We need a lens for the signal lamps of a warehouse robot. It fills a window in a 4 mm plastic wall and lets the light of their LEDs through. Their board stands upright behind it, 14 to 18 mm in from the wall's outer face.

The window is 154 mm long, measured along the outer face, and 13 mm high, with square ends. From its inner end, the face is curved R700 for 115 mm, then R115 for the last 39 mm. A second window on the other side of the robot is its mirror image.

The outside must be flush, so that nothing catches on it. It carries no load but wiping and the odd knock, indoors at 5 to 35 °C. Two per robot, 400 a year.

Acrylic passes the light and takes a hot bend, so the lens is a laser-cut strip formed to the wall's two curves. It is 4 mm thick, as the wall is, which makes it flush outside and inside.

Once bent, the strip is 153.7 × 12.7 mm on its outer face. That leaves 0.15 mm all round for adhesive: enough to drop it in, and too little to show as a gap.

The flat strip is cut to another size. The two curves turn it by 114.85/700 + 38.85/115 = 0.50 rad, and its middle line lies 2 mm inside the outer face, so it is 1 mm shorter: 152.7 mm. But cast acrylic shrinks by about 2% when it is first heated to bend, so the strip must be cut larger by as much: about 152.7/0.98 = 155.8 mm long and 12.7/0.98 = 13.0 mm high. A trial strip from the same sheet sets the final length and height in the cutting file.

It has no flange, hole or step. Its upper and lower halves are therefore alike, and turned over, the same lens fits the mirrored window. One cutting file and one bending form serve all 400. The ends stand square to the curved face, like those of the window.

The model, in build123d:

```python
"""Lamp lens. The right lens; turned over, it is the left one.

It lies as in the robot: x = y = 0 midway between the drive wheels, with the front toward -y. z = 0 at half the lens's height.
A "run" is measured along the outline of the robot's base from the middle of its front; the window's inner end is at a run of 50.
"""

import math
from build123d import *

HALF_WIDTH, WIDEST_Y, FRONT_Y = 255, -25, -219
REAR_Y, REAR_BOW = 227, 480
FRONT_BOW, SIDE_BOW, FRONT_CORNER, REAR_CORNER = 700, 700, 115, 125
SHELL_T = 4
LAMP_RUN = 50
LAMP_L = 154
LAMP_H = 13
LAMP_PLAY = 0.15
UP = (0, 0, 1)


def radial(centre, radius, angle):
    return centre[0] + radius * math.cos(angle), centre[1] + radius * math.sin(angle)


def plan_arcs():
    """The right half of the base's outline from the front round to the rear: (centre, radius, start, end) for each arc."""
    front, side, rear = (0, FRONT_Y + FRONT_BOW), (HALF_WIDTH - SIDE_BOW, WIDEST_Y), (0, REAR_Y - REAR_BOW)
    toward = lambda a, b: math.atan2(b[1] - a[1], b[0] - a[0])

    def corner(centre, bow, r, way):
        span = math.dist(side, centre)
        spread = math.acos((span**2 + (SIDE_BOW - r) ** 2 - (bow - r) ** 2) / (2 * span * (SIDE_BOW - r)))
        return radial(side, SIDE_BOW - r, toward(side, centre) + way * spread)

    near, far = corner(front, FRONT_BOW, FRONT_CORNER, -1), corner(rear, REAR_BOW, REAR_CORNER, 1)
    turns = [-math.pi / 2, toward(front, near), toward(side, near), toward(side, far), toward(rear, far), math.pi / 2]
    return list(zip((front, near, side, far, rear), (FRONT_BOW, FRONT_CORNER, SIDE_BOW, REAR_CORNER, REAR_BOW), turns, turns[1:]))


PLAN = plan_arcs()
JOINS = [sum(r * (b - a) for _, r, a, b in PLAN[:k]) for k in range(6)]  # the runs at which the arcs meet
HALF_RUN = JOINS[-1]


def wall(run, z=0, inset=0):
    """A plane on the base's wall: x along it, y up, z outward. A negative run lies on the left."""
    side, run = math.copysign(1, run), abs(run)
    if run > HALF_RUN:
        side, run = -side, 2 * HALF_RUN - run
    k = min(sum(run > j for j in JOINS[1:]), 4)
    centre, radius, start, _ = PLAN[k]
    angle = start + (run - JOINS[k]) / radius
    (x, y), out = radial(centre, radius - inset, angle), (side * math.cos(angle), math.sin(angle))
    return Plane((side * x, y, z), (-out[1], out[0], 0), (*out, 0))


def wall_arcs(start, end, inset, z=0):
    joins = sorted(j for r in JOINS[1:5] for j in (r, -r, 2 * HALF_RUN - r))
    runs = [start, *(j for j in joins if start + 0.01 < j < end - 0.01), end]
    return [Edge.make_three_point_arc(*(wall(r, z, inset).origin for r in (a, (a + b) / 2, b))) for a, b in zip(runs, runs[1:])]


def band(start, end, outer, inner, z=0):
    """A strip along the base's wall between two runs and two insets."""
    ends = [Edge.make_line(wall(r, z, outer).origin, wall(r, z, inner).origin) for r in (start, end)]
    return Face(Wire(wall_arcs(start, end, outer, z) + wall_arcs(start, end, inner, z) + ends))


high = LAMP_H - 2 * LAMP_PLAY
with BuildPart() as lens:
    extrude(band(LAMP_RUN + LAMP_PLAY, LAMP_RUN + LAMP_L - LAMP_PLAY, 0, SHELL_T, -high / 2), high, dir=UP)

result = lens.part
```
